The lift arm of a patient transfer machine turns on a steel hub, 30 mm in outside diameter. A linear actuator swings it through 45°, and your part passes the actuator's push to the hub.

Measured from the hub's axis, the actuator's pin is 92 mm away. The pin is 12 mm in diameter and runs in a pressed-in bush, 14 mm outside and 8 mm long. The rod end is a fork of 28 mm diameter with an 8.5 mm slot, and your part goes into that slot.

The actuator can push with 8 kN, nearly square to the line between the two axes when the arm is at its lowest. It never pulls. The part sits inside the column's covers, dry, and should last the machine's life without attention. Allow for 500 a year.

The part is a lever in one plane, so a flat plate does it: 8 mm S355, laser-cut. That thickness fits the 8.5 mm slot and carries the bush over its full length.

The outline is two eyes joined by tangents, 26 mm in radius at the hub and 16 mm at the pin. The plate is therefore widest where the moment is greatest. Beside the hub's hole it is 49 mm wide and sees 8 kN x 77 mm = 616 N m. Over 8 x 49² / 6 = 3,200 mm³ that makes 192 MPa, against a yield of 355. On the pin, the bush carries 8,000 / (12 x 8) = 83 MPa.

The hub's hole is 30.2 mm, so the plate slides on and is welded round. The 14 mm bush seat is reamed after welding, to size and square to the finished arm.

The part in CadQuery (millimetres):

```python
"""Crank. The hub's axis lies at x = 290, y = 772, not at the origin; the plate stands on z = 0."""

import math
import cadquery as cq


def step(point, length, angle):
    """The point that lies length away from point, at angle."""
    return (point[0] + length * math.cos(math.radians(angle)), point[1] + length * math.sin(math.radians(angle)))


def heading(a, b):
    return math.degrees(math.atan2(b[1] - a[1], b[0] - a[0]))


WELD_GAP = 0.2
MAIN_PIN, TILT_PIN, LINK_PIN = 20, 16, 12
BUSHES = {MAIN_PIN: (23, 11.5, 30, 1.5), TILT_PIN: (18, 12, 24, 1), LINK_PIN: (14, 7, 20, 1)}  # flanged bushes: seat, length, flange, wall; ISO 3547. The crank's own bush is plain and 8 long, and shares only the 14 seat
LUG_T, LUG_R = 8, 16  # every lug that an actuator's eye straddles
LIFT_AT = (290, 772)
CRANK_AT = step(LIFT_AT, 92, -42)
HUB_D = 30
ARM_R = (25, 19)


def crank_outline():
    """The band that runs anticlockwise round the hub's eye and the pin's eye."""
    hub_r = ARM_R[0] + 1
    way = heading(LIFT_AT, CRANK_AT)
    spread = math.degrees(math.acos((hub_r - LUG_R) / math.dist(LIFT_AT, CRANK_AT)))
    return (
        cq.Workplane("XY")
        .moveTo(*step(LIFT_AT, hub_r, way - spread))
        .lineTo(*step(CRANK_AT, LUG_R, way - spread))
        .threePointArc(step(CRANK_AT, LUG_R, way), step(CRANK_AT, LUG_R, way + spread))
        .lineTo(*step(LIFT_AT, hub_r, way + spread))
        .threePointArc(step(LIFT_AT, hub_r, way + 180), step(LIFT_AT, hub_r, way - spread))
        .close()
    )


thickness = LUG_T
holes = [(LIFT_AT, HUB_D + WELD_GAP), (CRANK_AT, BUSHES[LINK_PIN][0])]

result = crank_outline().extrude(thickness)
for centre, d in holes:
    result = result.cut(cq.Workplane("XY").moveTo(*centre).circle(d / 2).extrude(thickness))
```
